- The beam is the lower arm of a press loading robot, which lifts and swings it. A saddle runs along it for 500 mm.
- Datum: swing axis (u = 0, forward positive) and the belt's middle height (z = 0).
- Two 20 mm profile rails, 800 mm long and centred at u = 64, sit on opposite sides on faces 54 mm apart; fourteen M5 screws each, at 60 mm pitch.
- A 15 mm belt runs at z = +19 and returns at z = -19, between pulley housings that bolt to the ends at u = -362 and 477. A 30 mm wide clamp reaches down from the saddle to the upper run.
- A deck carries the beam from below, u = -184 to 184. Deck and saddle are 78 mm apart.
- Travel stops on one side, at u = -331 and 447, each catch 34 J.
- On the other side one M5 screw at u = -346 holds a small end stop, which keeps the guide block on that rail. One M4 screw from below at u = -237, 12 mm off the middle toward that side, holds a cable clip.
- To set the encoder, the saddle is drawn fully back and a 4 mm pin goes through its side plate into the beam, at u = -192 and z = -24 on the travel stops' side.
- Load: about 190 N m of bending at the deck's front edge.
- Oil mist. 300 a year.

I need a straight 839 mm bar with room for two belt runs, and 300 of them use about 250 m of profile a year. That suits an aluminium extrusion, sawn to length.

Apart from the rails' small ledges the section is 54 x 74 mm, which leaves 4 mm under the saddle. The upper run lies in a channel whose 32 mm mouth passes the 30 mm clamp. The lower run returns through a closed cell, out of the dirt.

The side walls thicken to 10 mm at the rails' screw line, so the M5 threads have full depth. The floor is 10 mm too, for the deck's M6 screws. At the deck's edge the bending stress is only about 9 MPa; stiffness and threads set the walls.

An extruded face isn't straight enough for rails. I leave 0.6 mm on both seats and on the small ledges that locate the rails, and mill them. Holes for rails, stops and housings are then drilled and tapped, with dowels at the stops, and the beam is anodised.

CAD program (FreeCAD, mm):

```python
"""Beam."""

import FreeCAD as App
import Part
from FreeCAD import Vector

WRIST_U = 1025  # wrist from the swing axis; u runs along the arm, v across it
REACH_RANGE = (750 - WRIST_U, 1250 - WRIST_U)
RAIL_PITCH = 60
BEAM_REAR, BEAM_FRONT, BEAM_W, BEAM_H = -362, 477, 54, 74
BEAM_CELL = [(17, -27), (22, -22), (22, -12), (17, -7), (17, 3)]  # half of the belt's return cell
BEAM_CHANNEL = [(17, 8), (22, 13), (22, 21), (16, 27), (16, BEAM_H / 2)]
LEDGE_W = 2
LEDGE_H = 3
GROOVE_Z = 29
BEAM_SCREWS = [(u, v) for u in (-168, -110, 110, 168) for v in (-11, 11)]
BEAM_END_SCREWS = [(a * 21.5, b * 32) for a in (-1, 1) for b in (-1, 1)]
REACH_GUIDE = dict(w=20, h=17.5, waist=14.6, hole=6, head=9.5, sink=8.5, top=30, gap=4.6, block=63, body=42, flange=10, length=92.2, steel=65.2, bx=40, by=53, deep=10, port=15)
REACH_RAIL_U = 64
REACH_RAIL_HOLES = 14
REACH_RAIL_SCREWS = [REACH_RAIL_U + RAIL_PITCH * (k - (REACH_RAIL_HOLES - 1) / 2) for k in range(REACH_RAIL_HOLES)]
END_STOP_U = -346
RAIL_STOP_L = 36
RAIL_STOP_SCREWS, RAIL_STOP_DOWELS = [(u, z) for u in (-11, 11) for z in (-31, 31)], [(0, -31), (0, 31)]
ABSORBER_STROKE = 15
ABSORBER_BUTTON = 4
ABSORBER_PROUD = 6
OVERTRAVEL = 3
CLIP_U = -237
BLOCK_U = 138
CHEEK_L = 76
BLOCK_PITCH = 110
REACH_ZERO_Z = -24
RAIL_STOP_OFF = CHEEK_L / 2 + OVERTRAVEL + ABSORBER_BUTTON + ABSORBER_STROKE + ABSORBER_PROUD + RAIL_STOP_L / 2
RAIL_STOP_U = (BLOCK_U + REACH_RANGE[0] - BLOCK_PITCH - RAIL_STOP_OFF, BLOCK_U + REACH_RANGE[1] + RAIL_STOP_OFF)
PITCH = {3: 0.5, 4: 0.7, 5: 0.8, 6: 1, 8: 1.25, 10: 1.5, 12: 1.75, 16: 2}
TAP_DRILL = {3: 2.5, 4: 3.3, 5: 4.2, 6: 5, 8: 6.8, 10: 8.5, 12: 10.2, 16: 14}
DOWEL_TIGHT = 5.99
LEAD_IN = 0.5
ZERO_PIN = 4.02
X, Y, Z = Vector(1, 0, 0), Vector(0, 1, 0), Vector(0, 0, 1)


def spot(point, way, across):
    """A place whose z points along way."""
    return App.Placement(Vector(*point), App.Rotation(across, way.cross(across), way, "ZXY"))


def on_z(points, z, way=1):
    return [spot((x, y, z), Z * way, X) for x, y in points]


def on_y(points, y, way, across=X):
    return [spot((x, y, z), Y * way, across) for x, z in points]


def on_x(points, x, way):
    return [spot((x, y, z), X * way, Y) for y, z in points]


def shifted(points, a, b):
    return [(x + a, y + b) for x, y in points]


def drill(part, places, d, depth):
    tool = Part.makeCylinder(d / 2, depth, Vector(0, 0, -depth))
    return part.cut([tool.transformed(place.toMatrix()) for place in places])


def tap(part, places, size, depth, through=False):
    """A tapped hole; a blind one is drilled two and a half pitches deeper."""
    part = drill(part, places, size, depth)
    if not through:
        part = drill(part, places, TAP_DRILL[size], depth + 2.5 * PITCH[size])
    return part


def lead_in(part, places, d):
    tool = Part.makeCone(d / 2, d / 2 + LEAD_IN, LEAD_IN, Vector(0, 0, -LEAD_IN))
    return part.cut([tool.transformed(place.toMatrix()) for place in places])


def seat(part, places, d, depth):
    """A bored or reamed hole with its lead-in."""
    return lead_in(drill(part, places, d, depth), places, d)


def beam_outline():
    """The extrusion's outside with its open channel, and its closed cell, as (v, z)."""
    w, h, ledge = BEAM_W / 2, BEAM_H / 2, -REACH_GUIDE["w"] / 2
    groove = lambda z: [(w, z - 1), (w - 0.8, z), (w, z + 1)]
    half = [(w - 1, -h), (w, 1 - h), *groove(-GROOVE_Z), (w, ledge - LEDGE_H), (w + LEDGE_W, ledge - LEDGE_H), (w + LEDGE_W, ledge), (w, ledge), *groove(GROOVE_Z), (w, h - 1), (w - 1, h), *BEAM_CHANNEL[::-1]]
    both = lambda points: points + [(-v, z) for v, z in points[::-1]]
    return both(half), both(BEAM_CELL)


def prism(points):
    corners = [Vector(BEAM_REAR, v, z) for v, z in points]
    return Part.Face(Part.makePolygon(corners + corners[:1])).extrude(X * (BEAM_FRONT - BEAM_REAR))


outside, cell = beam_outline()
beam = prism(outside).cut(prism(cell))
for s, more in ((-1, [END_STOP_U]), (1, [])):
    beam = tap(beam, on_y([(u, 0) for u in REACH_RAIL_SCREWS + more], s * BEAM_W / 2, s), 5, BEAM_W / 2 - BEAM_CELL[-1][0], through=True)
lip = BEAM_W / 2 - BEAM_CHANNEL[-1][0]
for u in RAIL_STOP_U:  # the upper holes pass through the channel's lip
    for hole in shifted(RAIL_STOP_SCREWS, u, 0):
        beam = tap(beam, on_y([hole], BEAM_W / 2, 1), 6, lip + (hole[1] < 0), through=hole[1] > 0)
    for hole in shifted(RAIL_STOP_DOWELS, u, 0):
        across = Vector(4, 0, -3 if hole[1] > 0 else 3)  # puts the cone's seam in the open groove
        beam = seat(beam, on_y([hole], BEAM_W / 2, 1, across), DOWEL_TIGHT, lip)
beam = drill(beam, on_y([(BLOCK_U + REACH_RANGE[0] - BLOCK_PITCH / 2, REACH_ZERO_Z)], BEAM_W / 2, 1), ZERO_PIN, 4)  # with the saddle fully back, a pin through its side plate enters this hole to set the encoder
floor = BEAM_H / 2 + BEAM_CELL[0][1]
beam = tap(beam, on_z(BEAM_SCREWS, -BEAM_H / 2, -1), 6, floor, through=True)
beam = tap(beam, on_z([(CLIP_U, -12)], -BEAM_H / 2, -1), 4, floor, through=True)
beam = tap(beam, on_x(BEAM_END_SCREWS, BEAM_REAR, -1) + on_x(BEAM_END_SCREWS, BEAM_FRONT, 1), 4, 12)

result = beam
Part.show(result)
```
